Card slabs stand in two rows in a hard case, and this is the upper of two cushioning layers that keep them upright. Each row holds 27 slabs of 81 x 6 mm in plan; some slabs are 88 mm wide. The layer rests on the lower one, 68 mm below the rim, where the case measures 239.3 x 180.3 mm inside, with corners of 13.1 mm radius; the walls open out by 2° per side going up. Sleeves whose tops are 11 mm below the rim must stay within reach of fingers. A valve lets air in through the middle of the front wall, 20 to 30 mm below the rim, and must not be blocked. 20,000 layers a year.

EVA foam is firm enough to hold a row upright and soft enough to cushion it. The layer is routed from 45 mm sheet as one flat outline, so it needs no mould.

Its two pockets are 89 x 165 mm. That leaves 3 mm of play along 27 slabs (162 mm) and 1 mm beside the widest slab. Inside corners have a 6.5 mm radius, so a cutter can run round them. At the end of a full row, the corners of an 88 mm slab press about 1.3 mm into these radii; the foam gives that much, and one place further in such a slab is clear. The web between the rows is 22 mm, the outer side walls are 20.5 mm and the end walls 8.5 mm.

The outside is 241 x 182 mm. At its foot that is about 0.9 mm per side more than the case, so friction holds the layer; at the top it is slightly free. The top lies 23 mm below the rim and leaves 12 mm of each sleeve to grip.

A half-round notch of 8.5 mm radius in the front edge, in line with the web, leads the valve's air up and out.

The model, in OpenSCAD:

```openscad
// Upper foam. Z = 0 is its foot, 68 mm below the case's rim; +Y points to the front.

$fn = 96;

INSIDE_L = 244;
INSIDE_W = 185;
CORNER_R = 15.5;
POCKET_W = 89;
POCKET_L = 165;
POCKET_R = 6.5;
POCKET_PITCH = 111;
LAYER_T = 45;
UPPER_OFFSET = -1.5;
NOTCH_R = 8.5;

// A centred rectangle with rounded corners.
module rounded_rect(length, width, radius) {
    offset(r = radius)
        square([length - 2 * radius, width - 2 * radius], center = true);
}

// The opening's outline, grown by offset.
module outline(offset) {
    rounded_rect(INSIDE_L + 2 * offset, INSIDE_W + 2 * offset, CORNER_R + offset);
}

module pocket() {
    rounded_rect(POCKET_W, POCKET_L, POCKET_R);
}

// lets the valve's air in
module notch() {
    translate([0, INSIDE_W / 2 + UPPER_OFFSET])
        circle(r = NOTCH_R);
}

module layer() {
    linear_extrude(height = LAYER_T)
        difference() {
            outline(UPPER_OFFSET);
            for (side = [-1, 1])
                translate([side * POCKET_PITCH / 2, 0])
                    pocket();
            notch();
        }
}

layer();
```
